We need 400 insulators a year to hold a live pin in the middle of a metal shell and form part of a vacuum wall. Take the air end as zero, in mm.

- **Shell:** Kovar, bore 7.4 up to a ledge at 13.2, then 8.3 to 23.7. The joint there must be gas-tight.
- **Plug:** slides over the air end and accepts 4.72 at most.
- **Pin:** socket 2.2 across from 0.1 to 12.1, a 45° cone to 2.4, then 2.4 onwards. It is put in from the vacuum end and must seat on its cone. The socket's fingers yield if spread past 2.32.
- **Cap:** Kovar cup with a 3.95 bore, 0.6 deep, its floor at 28.5; also gas-tight.

A lead may pull the pin sideways with 15 N at 41.2. Expect 1000 V DC and -196 to 450 °C.

Alumina insulates at 450 °C and can be metallised for silver-copper brazing, which makes both tight joints. The blank is pressed, turned green and fired. Firing scatters sizes by about 1%, so the fits are diamond-finished afterwards.

- **Collar:** 8.18 across and 4 long. It rests on the ledge and leaves 0.06 a side for metallising, nickel and filler.
- **Tip:** ground to 3.83 for the same gap in the cap. It is 0.9 long, so 0.3 stays bare below the skirt as a seat for a filler ring.
- **Guard bore:** 2.3 for the first 12.15, which stops the fingers before they yield. Its end opens at 45° as the pin's seat.
- **Rear bore:** 2.6, loose enough to stay as fired.

The 4.65 nose fits the plug. If the whole side load passes through the ceramic, the tip's root sees a nominal 15 × 13.6 / 4.35 = 47 MPa, so that corner has a 0.1 radius. The collar's roots have 0.3.

CAD program (build123d, mm):

```python
"""Insulator. Alumina tube with a collar; air end on z = 0. It is fired with a smaller guard bore."""

from build123d import *

EDGE = 0.2  # broken edges
MOUTH = 28  # from the shell's air-side mouth to the flange's sealing face; INSULATOR_AT, SOCKET_AT and LEDGE_AT count from the mouth
INSULATOR_AT = 3.3
SOCKET_AT = 3.4
SOCKET_D = 2.2
SOCKET_L = 12
SLEEVE_BORE = 8.3
LEDGE_AT = 16.5  # carries the insulator's collar
NOSE_D = 4.65  # both ends; a BNC plug takes 4.72 at most
NOSE_OUT = 3.8  # before the sealing face, under the cap
INSULATOR_L = MOUTH + NOSE_OUT - INSULATOR_AT
INSULATOR_BORE = 2.6  # the pin is free in it
GUARD_BORE = 2.3  # centres the socket and backs its fingers
GUARD_L = SOCKET_AT - INSULATOR_AT + SOCKET_L + (GUARD_BORE - SOCKET_D) / 2  # ends in the pin's seat
BRAZE_GAP = 0.12  # on the diameter: room for metallising, nickel and silver-copper filler
COLLAR_D = SLEEVE_BORE - BRAZE_GAP
COLLAR_AT = LEDGE_AT - INSULATOR_AT
COLLAR_L = 4
COLLAR_FILLET = 0.3
CHAMFER = 0.1  # on collar and tip, and the radius at the tip's root
SKIRT_BORE = 3.95  # the skirt shrinks onto the ceramic from outside as the braze cools
SKIRT_L = 0.6
TIP_D = SKIRT_BORE - BRAZE_GAP  # ground end of the insulator
TIP_L = SKIRT_L + 0.3  # leaves a seat for the filler ring at the skirt's rim
guard = GUARD_BORE

nose, collar, tip, bore = NOSE_D / 2, COLLAR_D / 2, TIP_D / 2, INSULATOR_BORE / 2
with BuildPart() as insulator:
    with BuildSketch(Plane.XZ) as section:
        Polygon((guard / 2, 0), (nose, 0), (nose, COLLAR_AT), (collar, COLLAR_AT), (collar, COLLAR_AT + COLLAR_L),
                (nose, COLLAR_AT + COLLAR_L), (nose, INSULATOR_L - TIP_L), (tip, INSULATOR_L - TIP_L),
                (tip, INSULATOR_L), (bore, INSULATOR_L), (bore, GUARD_L + bore - GUARD_BORE / 2),
                (guard / 2, GUARD_L + (guard - GUARD_BORE) / 2), align=None)
        fillet(section.vertices().group_by(Axis.X)[-2].sort_by(Axis.Y)[1:3], COLLAR_FILLET)
        fillet(section.vertices().sort_by_distance((tip, INSULATOR_L - TIP_L))[0], CHAMFER)
        chamfer(section.vertices().group_by(Axis.X)[-1], CHAMFER)
        chamfer(section.vertices().group_by(Axis.Y)[-1].sort_by(Axis.X)[-1], CHAMFER)
        chamfer(section.vertices().group_by(Axis.Y)[0].sort_by(Axis.X)[-1], EDGE)
    revolve(axis=Axis.Z)

result = insulator.part
```
